- Joins the upper and lower skins along the outer part of a wing's leading edge.
- Datum: the wing's root seam, x outboard.
- Skins: 0.5 mm thick, meeting edge to edge at the nose. The outside nose radius, square to the edge, is about 3.1 mm at the inner end and 2.1 mm at the outer.
- The edge is straight, swept 28°.
- An inner strip ends at x = 202. A winglet's plug begins at x = 402.
- Must take knocks from handling without the seam opening, and add little mass at the wing's outer end.
- No part of it may show outside.
- 150 a year.

Two 0.5 mm edges that only touch give glue almost nothing to hold. This strip lies behind the seam and laps each skin by 5.5 mm, eleven times the skin's own edge.

The nose gets tighter towards the tip, so the cross-section changes all the way. Bent sheet or a constant profile would fit at one place only. I print the strip in PA12 as a crescent that follows the inside of both skins, 0.19 mm clear of them for glue.

It is about 0.85 mm thick along the laps and 1.1 mm at the nose, where knocks arrive. The middle stays open to save mass.

The strip is some 225 mm long. It leaves 0.25 mm to the joint line with the inner strip and stops 1 mm before the winglet's plug, so neither neighbour is pushed out of place.

The part in CadQuery (millimetres):

```python
"""Port outer strip.

Stations x in the program count from the aircraft's centre line; the root seam is at 158.
The finished strip has its origin on the leading edge at the root seam, x along the swept edge, y aft and square to it, z up.
"""

import math
import cadquery as cq

ROOT_X, TIP_X = 158, 568  # panel seam; start of the winglet
ROOT_LE = 156.5
LE_SWEEP = 28
TE_SWEEP = 16
TE_CURVE = [(0, 430), (20, 415), (40, 402), (60, 392), (100, 378), (140, 368), (165, 364), (185, 363.5), (205, 367), (230, 374)]
THICKNESS, BLUNTNESS, CAMBER, REFLEX_AT = 0.11, 0.35, 0.38, 0.9  # reflexed wing section
SKIN = 0.5
RIM_GAP = 0.08
SEAM = 0.25
BOND = SKIN + 0.19  # depth under the outside at which frames and fittings are bonded
WALL = 0.8  # printed shells
SPIGOT = 8


def tan(degrees):
    return math.tan(math.radians(degrees))


def steps(a, b, count):
    return [a + (b - a) * k / count for k in range(count + 1)]


def faired(points):
    """The curve of a batten through the points, as a function."""
    xs, ys = zip(*points)
    h, bend = [b - a for a, b in zip(xs, xs[1:])], [0.0] * len(xs)
    for _ in range(50):
        for i in range(1, len(h)):
            kink = (ys[i + 1] - ys[i]) / h[i] - (ys[i] - ys[i - 1]) / h[i - 1]
            bend[i] = (6 * kink - h[i - 1] * bend[i - 1] - h[i] * bend[i + 1]) / (2 * (h[i - 1] + h[i]))

    def at(x):
        i = sum(knot <= x for knot in xs[1:-1])
        b = (x - xs[i]) / h[i]
        a = 1 - b
        return a * ys[i] + b * ys[i + 1] + ((a**3 - a) * bend[i] + (b**3 - b) * bend[i + 1]) * h[i] ** 2 / 6

    return at


def crossing(is_past, a, b):
    """The place between a and b from which on is_past holds."""
    for _ in range(45):
        a, b = (a, (a + b) / 2) if is_past((a + b) / 2) else ((a + b) / 2, b)
    return b


trailing = faired([*TE_CURVE, *[(TE_CURVE[-1][0] + run, TE_CURVE[-1][1] + run * tan(TE_SWEEP)) for run in range(30, 420, 30)]])


def wing_le(x):
    return ROOT_LE + (x - ROOT_X) * tan(LE_SWEEP)


def foil_squared(s, chord):
    """Square of the wing's half thickness at the share s of its chord."""
    rest = 1 - s
    return s * (1.3 * THICKNESS * chord * rest * (1 + BLUNTNESS * rest**6)) ** 2


def foil_bias(s):
    """The share by which camber raises the upper skin and flattens the lower."""
    return CAMBER * math.tanh(3 * math.sqrt(s)) * (1 - (s / REFLEX_AT) ** 4)


def height(x, y, side):
    """Distance of the outside from the parting plane."""
    chord = trailing(x) - wing_le(x)
    s = min(max((y - wing_le(x)) / chord, 0), 1)
    return RIM_GAP + math.sqrt(foil_squared(s, chord)) * (1 + side * foil_bias(s)) + SKIN * s * s


def normal(x, y, side, e=1e-4):
    rise_x, rise_y = height(x + e, y, side) - height(x - e, y, side), height(x, y + e, side) - height(x, y - e, side)
    return cq.Vector(-rise_x, -rise_y, side * 2 * e).normalized()


RIM_LAP = 5.5
STRIP_BUTT = 360
INWARD = cq.Vector(-tan(LE_SWEEP), 1, 0).normalized()  # aft and square to the leading edge


def rim_section(x):
    """A crescent that lies in the leading edge and laps both skins."""

    def lip(side, lap, inset):
        at = lambda run: (x + run * INWARD.x, wing_le(x) + run * INWARD.y)
        run = crossing(lambda run: math.hypot(run, height(*at(run), side)) > lap, 0, lap)
        out = normal(*at(run), side)
        return run - inset * out.dot(INWARD), side * height(*at(run), side) - inset * out.z

    def line(laps, inset, middle):
        upper, lower = [[lip(side, lap, inset) for lap in laps] for side in (1, -1)]
        return [*upper[::-1], (middle, 0), *lower]

    return line(steps(0, RIM_LAP, 3)[1:], BOND, BOND), line([0.65 * RIM_LAP, RIM_LAP], BOND + WALL + 0.05, BOND + WALL + 0.3)


def leading_strip(x0, x1):
    strip = cq.Workplane("YZ")
    for x in steps(x0, x1, 2):
        outer, inner = rim_section(x)
        along = (x - ROOT_X) / math.cos(math.radians(LE_SWEEP))
        strip = (
            strip.copyWorkplane(cq.Workplane("YZ", origin=(along, 0, 0)))
            .spline(outer, parameters=list(range(len(outer))))
            .lineTo(*inner[-1])
            .spline(inner[::-1], parameters=list(range(len(inner))))
            .close()
        )
    return strip.loft()


result = leading_strip(STRIP_BUTT + SEAM, TIP_X - SPIGOT - 1)
```
